First gear of a reduction train, on the motor's own shaft. Datum: the motor's front face, z outward, mm.

The shaft is Ø2.02 and ends at z 2.4; a boss round it, Ø5, rises to z 0.6. The motor runs at up to 17,400 rpm and gives 23 N mm at stall. The mating wheel has 54 teeth, module 0.3, 20°, shifted by -0.4, on a parallel axis 9.75 away. Its teeth lie between z 1.05 and 2.25. We want a ratio of about 4.9.

Room round the shaft is Ø5.4, up to z 2.6. The pinion must not creep on the shaft when the drive stalls. Greased and closed in. Seven drives an arm make 2,100 a year.

The centres and the module fix the tooth count: 2 x 9.75 / 0.3 - 54 = 11, a ratio of 4.91.

Eleven teeth at 20° would be undercut by the hob. Shifting them out by 0.4 module avoids that and matches the wheel's -0.4, so the centres stay standard. It also leaves 0.39 mm of steel between tooth root and bore. Without the shift there would be 0.27.

The load is small: 23 / 1.65 = 14 N at the pitch circle. So the pinion is 420 stainless left soft, turned and reamed from bar, then hobbed. It presses onto the shaft, with a bore of Ø2 and so 0.02 mm of interference. That 1% of stretch takes the rim past its yield, about 345 MPa, which soft steel bears. The rim still grips with 345 x ln(2.79 / 2) = 115 MPa. At a friction of 0.1 that holds 0.1 x 115 x π x 2 x 1.7 x 1 = 123 N mm, five times the stall torque.

It is 1.7 mm long, from z 0.7 to the shaft's end. That leaves 0.1 mm to the motor's boss and covers the wheel's full width, with 0.35 mm to spare below and 0.15 above. The tips are Ø4.1, well inside the room. Each tooth is thinned by 0.04 mm for backlash.

CAD program (build123d, mm):

```python
"""Motor pinion. Its lower end is at z = 0 here, which is z 0.7 from the motor's front face."""

from math import acos, copysign, cos, pi, radians, sin, tan
from build123d import *

STAGES = [  # module, pinion, wheel, pressure angle, then (shift, thinning of every tooth) for the pinion and for the wheel: 266.8 to 1
    (0.3, 11, 54, 20, (0.4, 0.04), (-0.4, 0.04)),
    (0.3, 12, 52, 20, (0.6, 0.01), (-0.55, 0.08)),  # the larger shift leaves this stage's pinion a rim round the pin it runs on
    (0.4, 10, 38, 25, (0.2, 0.02), (-0.2, 0.02)),
    (0.5, 10, 33, 25, (0.2, 0.02), (-0.2, 0.02))]
PINIONS = [(m, teeth, pressure, *cut) for m, teeth, _, pressure, cut, _ in STAGES]
TIP_CLEAR = 0.02  # taken off the tips: the first mesh then bears 0.07 of error between its centres, and its fits add up to 0.05
MOTOR_SHAFT = 2  # nominal, and the pinion's bore; the shaft itself is 0.02 larger
MOTOR_PINION_L = 1.7


def discs(plane, points, d):
    with BuildSketch(plane) as sketch:
        with Locations(*points):
            Circle(d / 2)
    return sketch.sketch


def drill(plane, points, d, depth, taper=0):
    """Holes from the plane along its normal, or against it if the depth is negative."""
    extrude(discs(plane, points, d), abs(depth), dir=plane.z_dir * copysign(1, depth), taper=taper, mode=Mode.SUBTRACT)


def level(z):
    return Plane.XY.offset(z)


def flank(m, teeth, pressure, shift, thinner, depth=1):
    """(radius, half the tooth's angle) where the root's round ends, and at the foot, middle and tip of the involute."""
    pressure, pitch = radians(pressure), m * teeth / 2
    base, toe, tip = pitch * cos(pressure), pitch + m * (shift - depth), pitch + m * (shift + depth) - TIP_CLEAR
    half = (m * (pi / 2 + 2 * shift * tan(pressure)) - thinner) / (2 * pitch) + tan(pressure) - pressure
    foot = max(base, toe)
    return [(r, half - tan(a := acos(base / max(r, base))) + a) for r in (toe, foot, (foot + tip) / 2, tip)]


def toothed(m, teeth, pressure, shift, thinner, depth=1, plane=Plane.XY, phase=0):
    """A spur gear's outline, with a tooth on x and fully rounded roots."""
    toe, foot, middle, tip = flank(m, teeth, pressure, shift, thinner, depth)
    root, edges = (toe[0] - m / 4, pi / teeth), []
    for k in range(teeth):
        def at(point, side, tooth=k):
            angle = 2 * pi * (tooth + phase) / teeth + side * point[1]
            return point[0] * cos(angle), point[0] * sin(angle)
        radial = foot[0] - toe[0] > 0.02
        for side in (-1, 1):
            edges += [Edge.make_line(at(toe, side), at(foot, side))] if radial else []
            edges.append(Edge.make_three_point_arc(at(foot if radial else toe, side), at(middle, side), at(tip, side)))
        edges += [Edge.make_line(at(tip, -1), at(tip, 1)), Edge.make_three_point_arc(at(toe, 1), at(root, 1), at(toe, -1, k + 1))]
    return plane * Face(Wire(edges))


with BuildPart() as pinion:
    extrude(toothed(*PINIONS[0]), MOTOR_PINION_L, dir=(0, 0, 1))
    drill(level(0), [(0, 0)], MOTOR_SHAFT, MOTOR_PINION_L)

result = pinion.part
```
